A delivery robot backs up to walls and to its dock, so its rear switches must not stand proud. This part sets them back behind a curved door.

- Door: 305 mm outside and 302 mm inside radius, upright axis, with an opening 120 mm wide and 46 mm high. Positions count from the opening's middle.
- Two snap-in rocker switches, each for a 22 × 30 mm hole in a flat 3 mm panel. They stand 6.5 mm proud of it, with a 25 × 33 mm frame.
- One charging socket for an 8.2 mm round hole in the same panel.
- No part of a switch may reach the door's outside, even at the opening's sides.
- Finger pressure of 30 N on a switch.
- Indoors, wiped with damp cloths.
- 300 a year.

The part joins a flat panel to a cylindrical door, with thin walls between. At 300 a year that is a job for sintered nylon powder, which needs no tool and no draft.

The floor is flat and 3 mm thick, as the switches' barbs require. It lies 17 mm behind the door's outside at the middle. The door curves away, so at 52 mm to the side, where the outer switch's frame ends, about 12.5 mm is left. A switch stands 6.5 mm proud and stays well inside.

The two switches sit at the middle and 40 mm to one side, and the socket 40 mm to the other. That leaves 15 mm between the switch frames.

Walls 2 mm thick run from the floor to the door. Round them a curved flange, 2 mm thick, follows the door's inside and stands out about 6 mm from the walls. With the walls' own edges it gives the adhesive a band about 8 mm wide. A finger's push loads this joint, so the flange runs all the way round.

The model, in build123d:

```python
"""Switch well. Bonded behind the door by its flange; it is drawn about the door's axis, and the opening's middle lies at y = 305, z = 0"""

import math
from build123d import *

SHEET = 3  # thickness of the door, and of the well's floor
BASE_R = 305
SWITCH_X = 40
SWITCH_HOLE = (22, 30)
SOCKET_HOLE = 8.2
WELL, WELL_FLANGE = (120, 46, 17), 8  # they lie in a well, out of reach of walls and the dock


def front(y):
    """Sketch plane seen from the front: its x and y are x and z, and it faces -y."""
    return Plane.XZ.offset(-y)


def ring_sector(r, t, z, height, start, span):
    """Part of an upright ring of outer radius r; angles count from the front."""
    with BuildPart() as sector:
        with BuildSketch(Plane.YZ.rotated((0, 0, start))):
            with Locations((t / 2 - r, z + height / 2)):
                Rectangle(t, height)
        revolve(axis=Axis.Z, revolution_arc=span)
    return sector.part


WELL_Y, WELL_R = BASE_R - WELL[2], BASE_R - SHEET - 0.05

width, height, depth = WELL
half = math.degrees((width / 2 + WELL_FLANGE) / WELL_R)
with BuildPart() as well:
    with BuildSketch(front(WELL_Y - SHEET)):
        RectangleRounded(width + 4, height + 4, 4)
    extrude(amount=-depth - SHEET)
    Cylinder(WELL_R, 2 * height, mode=Mode.INTERSECT)
    add(ring_sector(WELL_R, 2, -height / 2 - WELL_FLANGE, height + 2 * WELL_FLANGE, 180 - half, 2 * half))
    with BuildSketch(front(WELL_Y)):
        RectangleRounded(width, height, 2)
    extrude(amount=-depth, mode=Mode.SUBTRACT)
    with BuildSketch(front(WELL_Y)):
        with Locations((SWITCH_X, 0), (0, 0)):
            Rectangle(*SWITCH_HOLE)
        with Locations((-SWITCH_X, 0)):
            Circle(SOCKET_HOLE / 2)
    extrude(amount=SHEET, mode=Mode.SUBTRACT)

result = well.part
```
